A pair of load rollers under a pallet truck's fork rocks on a carrier. Design the pivot that joins one side of the bogie to one carrier arm.

Measure x outward from the bogie's middle, along the pivot axis.
- Bogie plate: x = 38.5 to 48.5. Its composite bush, bore 20, runs from 38.5 to 50.
- Carrier arm: x = 50.5 to 66.5, bore 20 H7, with a 5 mm cross hole at x = 58.5.
- Rollers: Ø80 x 75, axles 51 mm before and behind the pivot at the same height. Dirt must be able to fall between them.

Each side carries 4.3 kN. The bogie turns about 56° at every lift, 240 lifts a shift, on damp and gritty floors. Nothing may stand out beyond the arm. Each truck takes four, so 200 a year.

The rollers leave a gap of 102 - 80 = 22 mm. A Ø20 pin right across would fill it but for 1 mm each side, so each arm gets its own stub, 28 mm long, flush with the plate's inner face and the arm's outer face.

The load acts 6.25 mm from the arm: 4,300 x 6.25 / 785 = 34 MPa in bending. The bush sees 4,300 / (20 x 11.5) = 19 MPa. Wear matters more than strength, so the pin is C45, turned, induction hardened and ground to 19.96 mm, which gives 0.04 mm of play.

A 5 mm cross hole, 6 mm off the middle, lines up with the arm's hole for a spring pin. It stops the stub from turning or creeping out, and it is drilled before hardening. Both ends have 1 mm chamfers to enter the bush.

CAD program (CadQuery, mm):

```python
"""Bogie pin, drawn along z about its own middle: z = 0 is the brief's x = 52.5, and z points outward."""

import cadquery as cq

RUN = 0.04  # play of a pin in its bush or reamed hole
CARRIER_ARM = (50.5, 66.5)
ROLLER_W = 75
ROLLER_SHIM = 0.5
ROLLER_FLOAT = 1
BOGIE_X = (ROLLER_W + ROLLER_FLOAT) / 2 + ROLLER_SHIM  # inner face of a bogie plate
BOGIE_PIN_L, BOGIE_PINNED = CARRIER_ARM[1] - BOGIE_X, sum(CARRIER_ARM) / 2  # a stub in each arm, so that the gap between the rollers stays open

d = 20
length = BOGIE_PIN_L
pinned = BOGIE_PINNED - BOGIE_X - BOGIE_PIN_L / 2

pin = (
    cq.Workplane("XY")
    .circle((d - RUN) / 2)
    .extrude(length / 2, both=True)
    .faces("<Z or >Z")
    .edges()
    .chamfer(1)
)
cross_hole = cq.Workplane("YZ").center(0, pinned).circle(5 / 2).extrude(d, both=True)

result = pin.cut(cross_hole)
```
